- Closes a robot's battery case for good, over three lithium cells.
- Datum: the case's underside; heights up from there, in mm.
- The tray is 91 x 61 with 3.5 mm corners, is moulded in ABS V0, and ends at 11.5. From there a lip rises 1.5, with its outside 1.05 in from the tray's outer face and its inside 2 in. Along its top runs a ridge 0.5 wide and 0.35 high, which an ultrasonic weld melts to a layer 0.1 thick.
- The cells' tops are at 20.5. A 1 mm foam pad above them should be squeezed by about 30% to stop rattling. A circuit board beside the cells reaches 20.2.
- A rubber cable relief with a 5 mm neck sits across the joint in one long side, 38.5 from the middle.
- Nothing may stand above 24, because the pack slides under a sensor.
- Gets dropped and handled daily. 2,000 a year.

ABS V0 again, because the joint is an ultrasonic weld and like plastics weld best; it also keeps the case flame-retardant. The lid is a plain moulded cap that pulls straight off its core, with 1° of draft.

The foam sets the height. Squeezed by 30%, it is 0.7 mm thick, so the ceiling lies at 21.2 mm. A 1.8 mm roof brings the top to 23 mm, 1 mm under the limit, and the circuit board has 1 mm above it.

The side walls are 2 mm thick. Round the seam, the inner half is cut back 1 mm deep and 1.6 mm high, for the lip and the 0.1 mm of melt, so the lid drops over the tray's lip and the outer 1 mm covers the joint. The upper half of the 5 mm cable opening is cut at the seam.

The outer top edge is rounded by 1.2 mm for hands and for sliding in. The inside corner under the roof has a radius of 1 mm, half the wall. That is where a hard drop would start a crack, and this case is dropped daily with lithium cells in it. A sharp corner would more than double the stress there; the radius brings the factor down to about 1.5. It takes up only the outermost 1 mm of the ceiling, clear of the foam and the circuit board. Drop tests should still look there.

CAD program (FreeCAD, mm):

```python
"""Battery lid."""

import math

import FreeCAD as App
import Part
from FreeCAD import Vector

DRAFT = 1
PACK_L = 91
PACK_W = 61
PACK_H = 23
PACK_CORNER = 3.5
PACK_EDGE = 1.2
PACK_WALL, PACK_FLOOR, LIP_H, LIP_INSET = 2, 1.8, 1.5, 1
ROOF_R = PACK_WALL / 2  # inside corner under the roof, where a hard drop would start a crack
SEAM = PACK_H / 2
WELD_T = 0.1
GUARD_AT = (-38.5, -4)
GROMMET_NECK = 5


def pack_outline(inset=0, z=SEAM):
    r = PACK_CORNER - inset
    cx, cy = PACK_L / 2 - PACK_CORNER, PACK_W / 2 - PACK_CORNER
    x, y = cx + r, cy + r
    up = Vector(0, 0, 1)
    return Part.Wire([
        Part.makeLine(Vector(x, -cy, z), Vector(x, cy, z)),
        Part.makeCircle(r, Vector(cx, cy, z), up, 0, 90),
        Part.makeLine(Vector(cx, y, z), Vector(-cx, y, z)),
        Part.makeCircle(r, Vector(-cx, cy, z), up, 90, 180),
        Part.makeLine(Vector(-x, cy, z), Vector(-x, -cy, z)),
        Part.makeCircle(r, Vector(-cx, -cy, z), up, 180, 270),
        Part.makeLine(Vector(-cx, -y, z), Vector(cx, -y, z)),
        Part.makeCircle(r, Vector(cx, -cy, z), up, 270, 360),
    ])


def drafted_block(inset, height, edge_r):
    """Block on the seam that narrows upwards, with its top edges rounded."""
    top = SEAM + height
    lean = height * math.tan(math.radians(DRAFT))
    block = Part.makeLoft([pack_outline(inset), pack_outline(inset + lean, top)], True, True)
    return block.makeFillet(edge_r, [e for e in block.Edges if e.CenterOfMass.z > top - 0.01])


lid = drafted_block(0, PACK_H - SEAM, PACK_EDGE)
lid = lid.cut(drafted_block(PACK_WALL, PACK_H - SEAM - PACK_FLOOR, ROOF_R))
lid = lid.cut(Part.Face(pack_outline(LIP_INSET)).extrude(Vector(0, 0, LIP_H + WELD_T)))

outlet = Part.makeCylinder(
    GROMMET_NECK / 2,
    3 * PACK_WALL,
    Vector(GUARD_AT[0], PACK_W / 2 - 1.5 * PACK_WALL, SEAM),
    Vector(0, 1, 0),
)
lid = lid.cut(outlet)

result = lid.removeSplitter()
Part.show(result)
```
